A player sets the pressure of a capo with this thumb screw, using finger and thumb, and then leaves it alone. It goes up through the capo's lever and props a spring-steel floor.

Datum: the seat on the lever's underside, z up.
- Thread: No. 10-32 UNF in the lever, from z = 0 to 5.2.
- Floor: at the middle setting your tip meets it at z = 7.0. The travel is 1.6 mm down and 1.2 mm up. The floor leans about 6 degrees, and the contact should stay near the screw's axis.
- Coil spring: 5.1 mm inside and 6.5 outside, squeezed between the seat and your head. It is 5.6 mm long at the middle setting.

The thrust is about 110 N, at times double, and the setting must not drift under it. Keep the head within 12 mm across. Sweat and damp are normal. Yearly need: 30,000.

The spring and the floor fix the length: 5.6 + 7.0 = 12.6 mm from head to tip. At 30,000 a year, cold heading with a rolled thread and knurl suits this shape, in low-carbon steel with nickel plating. The thread is rolled on a 4.2 mm blank, which leaves room for the plating.

The tip is a dome of 2.5 mm radius. On a floor leaning 6 degrees it touches 2.5 x sin 6° = 0.26 mm from the axis, so the thrust runs nearly straight down the screw. The thread climbs only 0.79 / (π x 4.3), or 3.4 degrees, so friction holds it under load.

The head is 9.6 mm across and 3.4 mm high, enough for finger and thumb. It has 30 straight grooves, 0.35 mm deep, and 0.7 mm rounded edges. The thread stops 1.2 mm short of the head, as rolling dies can't reach into that corner.

The part in CadQuery (millimetres):

```python
"""Screw: z is up as in the brief, but z = 0 is under the head, 5.6 mm below the lever's seat at the middle setting."""

from math import sqrt
import cadquery as cq

THREAD_D = 4.83
SCREW_LENGTH = 12.6
BLANK_D = 4.2  # rolled on this, the thread is class 2A once plated
SCREW_NECK, TIP_R = 1.2, 2.5  # the unrolled neck and the domed tip
KNOB_D, KNOB_HEIGHT, KNOB_EDGE = 9.6, 3.4, 0.7
KNURLS, KNURL_DEPTH = 30, 0.35  # straight knurl of 1 mm pitch, with 90 degree grooves
THREAD_END = SCREW_LENGTH - TIP_R + sqrt(TIP_R**2 - (BLANK_D / 2) ** 2)

knob = cq.Workplane("XY").circle(KNOB_D / 2).extrude(-KNOB_HEIGHT).edges("%CIRCLE").fillet(KNOB_EDGE)

groove = (
    cq.Workplane("XY")
    .polyline([(0, -KNURL_DEPTH), (0, KNURL_DEPTH), (-KNURL_DEPTH, 0)])
    .close()
    .extrude(-KNOB_HEIGHT)
    .val()
)
knurl = cq.Workplane("XY").polarArray(KNOB_D / 2, 0, 360, KNURLS).eachpoint(lambda loc: groove.moved(loc))

shank = (
    cq.Workplane("XZ")
    .moveTo(0, 0)
    .lineTo(BLANK_D / 2, 0)
    .lineTo(BLANK_D / 2, SCREW_NECK)
    .lineTo(THREAD_D / 2, SCREW_NECK)
    .lineTo(THREAD_D / 2, THREAD_END)
    .lineTo(BLANK_D / 2, THREAD_END)
    .threePointArc(
        (BLANK_D / 4, SCREW_LENGTH - TIP_R + sqrt(TIP_R**2 - (BLANK_D / 4) ** 2)),
        (0, SCREW_LENGTH),
    )
    .close()
    .revolve(360, (0, 0, 0), (0, 1, 0))
)

result = knob.cut(knurl).union(shank)
```
